- The grip of a charging lever that lies in a switchgear cover and folds out forward by 65°.
- Datum: the lever's axis; distances forward and up.
- Steel arm inside the grip: 6 mm thick, front edge 79 mm forward, up to 113.5 mm high. It has two M4 threads 72 mm forward, 45 and 100 mm up, for countersunk screws from the left.
- Cover: its field lies 83 mm forward. A trough 27 mm wide has its floor, 2 mm thick, at 69.5 mm, with a slot 26 mm wide from 84 mm below the axis to 126.5 mm above. The cover is lifted 8 mm and then drawn off forward, with the grip at rest.
- At rest the grip must not stand proud of the field, and nobody should see or reach through the slot.
- Pull: up to 250 N.
- Must be flame-retardant; 2,000 a year.

The steel arm carries the pull, so the grip can be a plastic channel over it: 20 mm wide, 18 mm deep, with a 3 mm front and 2.7 mm sides. That leaves 3.5 mm on each side in the trough. Its front lies 83 mm from the axis, flush with the field, and its top ends 125.5 mm up.

Below the axis the front runs straight on to 56 mm, slopes back to 62 mm forward at 78 mm below, and then runs straight down behind the cover to 100 mm below. This apron backs the slot past its lower end at 84 mm. A channel that simply bends round the axis at 83 mm passes 26 mm from that end, so from above one can see and put a finger down past its toe. A bend at 104 mm closes that gap, but at the floor's back it hangs 79 mm below the axis, 3 mm too low for the lifted cover. On the slope, which carries no load, the front is 2.2 mm thick.

The part that swings past the slot's end stays within 100 mm of the axis, and that end is 108 mm away; the part behind the cover only swings back from it. With the cover lifted 8 mm, the slot's end stands 76 mm below the axis and the slope passes the floor's back at 72 mm, so the cover still comes off. At rest the apron stands 5.5 mm behind the floor and stops a look from above: the steepest, past the top of the slope and the slot's end, meets it 94 mm below the axis. No finger passes there, nor through the 3 mm beside the grip. Those 3 mm still show a sliver of the inside, for the grip needs room to swing: the buyer must accept that, or have brush strips put behind the slot's sides.

The inside is 14 mm wide and the arm 6. Two ribs at each screw fill the 4 mm on the head side, so that the screws clamp the arm without bending the wall.

PC-ABS V0 is moulded with 1° of draft and parted along the open edges. A slide forms the two countersunk holes.

CAD program (FreeCAD, mm):

```python
"""Lever handle. A channel before the lever's axis, with an apron that slopes back behind the slot's lower end. Swung out, it leaves the slot above it open.

The axis is the origin; forward is -X, up is +Y, and the screws go in from -Z.
CAM (the axis), HANDLE_TOP and HANDLE_SCREWS are places in the switchgear, back from its front and up from its bottom.
"""

import math
import FreeCAD as App
import Part
from FreeCAD import Vector

O = Vector(0, 0, 0)
X = Vector(1, 0, 0)
BOTH = (-1, 1)

CLEAR = {3: 3.4, 4: 4.5, 5: 5.5, 6: 6.6, 8: 9, 10: 11, 12: 13.5}
DRAFT = 1
CAM = (66, 150)
HANDLE_W = 20
HANDLE_R = 83
HANDLE_TOP = 275.5
HANDLE_DEPTH = 18
HANDLE_WALL = 3
HANDLE_APRON = [(-HANDLE_R, -56), (-62, -78), (-62, -100)]  # its front, down to the toe: clear of the slot's end as it swings, and of the lifted cover
HANDLE_SCREWS, HANDLE_FILLET, HANDLE_RIB_T, HANDLE_RIB_PITCH = [(-6, 195), (-6, 250)], 1, 1.8, 6.5
LEVER_ARM_T = 6


def outline(*corners):
    """A face through corners (u, v) or (u, v, radius)."""
    spans = []
    for before, here, after in zip(corners[-1:] + corners[:-1], corners, corners[1:] + corners[:1]):
        point, radius = Vector(here[0], here[1], 0), here[2] if len(here) > 2 else 0
        if not radius:
            spans.append((point,))
            continue
        back = (Vector(before[0], before[1], 0) - point).normalize()
        ahead = (Vector(after[0], after[1], 0) - point).normalize()
        half = back.getAngle(ahead) / 2
        leg, rise = radius / math.tan(half), radius / math.sin(half) - radius
        spans.append((point + back * leg, point + (back + ahead).normalize() * rise, point + ahead * leg))
    edges = []
    for span, following in zip(spans, spans[1:] + spans[:1]):
        if len(span) == 3:
            edges.append(Part.Arc(*span).toShape())
        edges.append(Part.makeLine(span[-1], following[0]))
    return Part.Face(Part.Wire(edges))


def extrude_both(face, depth):
    """A face in XY extruded by depth each way."""
    return face.translated(Vector(0, 0, -depth)).extrude(Vector(0, 0, 2 * depth))


def along_handle(section, top):
    """A section run down from the handle's top and along its apron. It stays level all the way, and so keeps its draft on the slope."""
    places = [Vector(x + HANDLE_R, y, 0) for x, y in [(-HANDLE_R, top), *HANDLE_APRON]]
    runs = [section.translated(start).extrude(end - start) for start, end in zip(places, places[1:])]
    return runs[0].multiFuse(runs[1:]).removeSplitter()


top, half = HANDLE_TOP - CAM[1], HANDLE_W / 2
lean = HANDLE_DEPTH * math.sin(math.radians(DRAFT))
channel = outline(
    (-HANDLE_R, -half + lean, 2.5),
    (HANDLE_DEPTH - HANDLE_R, -half),
    (HANDLE_DEPTH - HANDLE_R, HANDLE_WALL - half - lean),
    (HANDLE_WALL - HANDLE_R, HANDLE_WALL - half, HANDLE_FILLET),
    (HANDLE_WALL - HANDLE_R, half - HANDLE_WALL, HANDLE_FILLET),
    (HANDLE_DEPTH - HANDLE_R, half - HANDLE_WALL + lean),
    (HANDLE_DEPTH - HANDLE_R, half),
    (-HANDLE_R, half - lean, 2.5),
).rotated(O, X, 90)
handle = along_handle(channel, top)

end_wall = outline((1 - HANDLE_R, top - HANDLE_WALL - lean), (HANDLE_DEPTH - HANDLE_R, top - HANDLE_WALL),
                   (HANDLE_DEPTH - HANDLE_R, top), (1 - HANDLE_R, top))
handle = handle.fuse(extrude_both(end_wall, half - 2)).removeSplitter()
end_draft = outline((-HANDLE_R, top - lean), (HANDLE_DEPTH - HANDLE_R, top), (-HANDLE_R - 1, top + 1))
handle = handle.cut(extrude_both(end_draft, HANDLE_W))
front, toe = HANDLE_APRON[-1]
toe_draft = outline((front, toe + lean), (front - 1, toe - 1), (front + HANDLE_DEPTH, toe))
handle = handle.cut(extrude_both(toe_draft, HANDLE_W))

ribs = []
for v in (z - CAM[1] + s * HANDLE_RIB_PITCH / 2 for _, z in HANDLE_SCREWS for s in BOTH):  # two ribs under each screw's head seat the arm
    rib = [(1 - HANDLE_R, HANDLE_RIB_T / 2), (HANDLE_DEPTH - HANDLE_R - 2, (HANDLE_RIB_T - lean) / 2)]
    face = outline(*rib, *((u, -w) for u, w in rib[::-1])).translated(Vector(0, v, -LEVER_ARM_T / 2))
    ribs.append(face.extrude(Vector(0, 0, LEVER_ARM_T / 2 + HANDLE_WALL / 2 - half)))
handle = handle.multiFuse(ribs).removeSplitter()

for x, z in HANDLE_SCREWS:
    place = Vector(x - CAM[0], z - CAM[1], -half)
    handle = handle.cut(Part.makeCylinder(CLEAR[4] / 2, HANDLE_WALL + 1, place))
    handle = handle.cut(Part.makeCone(4.5, 2, 2.5, place))

result = handle.removeSplitter()
Part.show(result)
```
